- Cools one high-voltage transistor in a closed case without a fan.
- Datum: the transistor's screw hole, M3, at the surface of the circuit board below; the legs point to −y.
- The package is 15.9 mm wide and 5 mm thick, and reaches from y −14.8 to 6.2. Its bare legs leave it 2.4 mm above its back.
- The package's back is live, and so is this part. Gate and source legs differ from it by up to 1.45 kV: keep 4 mm of air.
- The next transistor is 37 mm away along y. On the +y side its gate and source legs reach back to y 11.25. The two are in series, that source on this drain, so those legs are within some volts of this part and need only stay clear of it.
- Room above the board: 22 mm.
- Heat: 1.6 W without end if an output is shorted and its current cut back to 2 mA. The air around it may reach 70 °C; the transistor's limit is 150 °C, that of the FR4 board under this part about 130 °C.
- 6,000 a year.

With 6,000 a year and one constant section, an extrusion in 6063-T6 is the cheap way to get fins. Each piece is sawn 20 mm long, drilled 3.2 mm and anodised black, which helps it radiate.

The section is 31 mm wide and 21 mm high, on a 2.5 mm base. Two fins stand on each side of the package. The middle channel is 17.4 mm wide, so the 15.9 mm package drops in with 0.75 mm to spare each side. The fins are 1.4 mm thick with 4 mm gaps, 18.5 mm deep, a ratio that an ordinary die can hold.

The fins and gap floors give about 32 cm². At 10 W/m²K, 1.6 W raises the sink by some 50 K, to 120 °C in the hottest air. That is below the transistor's limit, and some 10 K below that of the board under the sink, but must be measured. A section only 17 mm high would give about 26 cm² and a rise of some 60 K, to 130 °C, which leaves the board no margin.

The sink runs from y −11 to 9. It stops 3.8 mm short of the package's leg end, which leaves 4.5 mm of air to the bare legs.

The model, in build123d:

```python
"""Heat sink."""

from build123d import *

M3_CLEAR = 3.2
COOLER_W, COOLER_H, COOLER_BASE, COOLER_SPAN, FIN, FIN_GAP = 31, 21, 2.5, (-11, 9), 1.4, 4

with BuildPart() as sink:
    with BuildSketch(Plane.XZ.offset(-COOLER_SPAN[1])) as section:
        Rectangle(COOLER_W, COOLER_BASE, align=(Align.CENTER, Align.MIN))
        for apart in (COOLER_W - FIN, COOLER_W - 3 * FIN - 2 * FIN_GAP):
            with GridLocations(apart, 0, 2, 1):
                Rectangle(FIN, COOLER_H, align=(Align.CENTER, Align.MIN))
        fillet(section.vertices(), 0.5)
    extrude(amount=COOLER_SPAN[1] - COOLER_SPAN[0])
    Hole(M3_CLEAR / 2)

result = sink.part
```
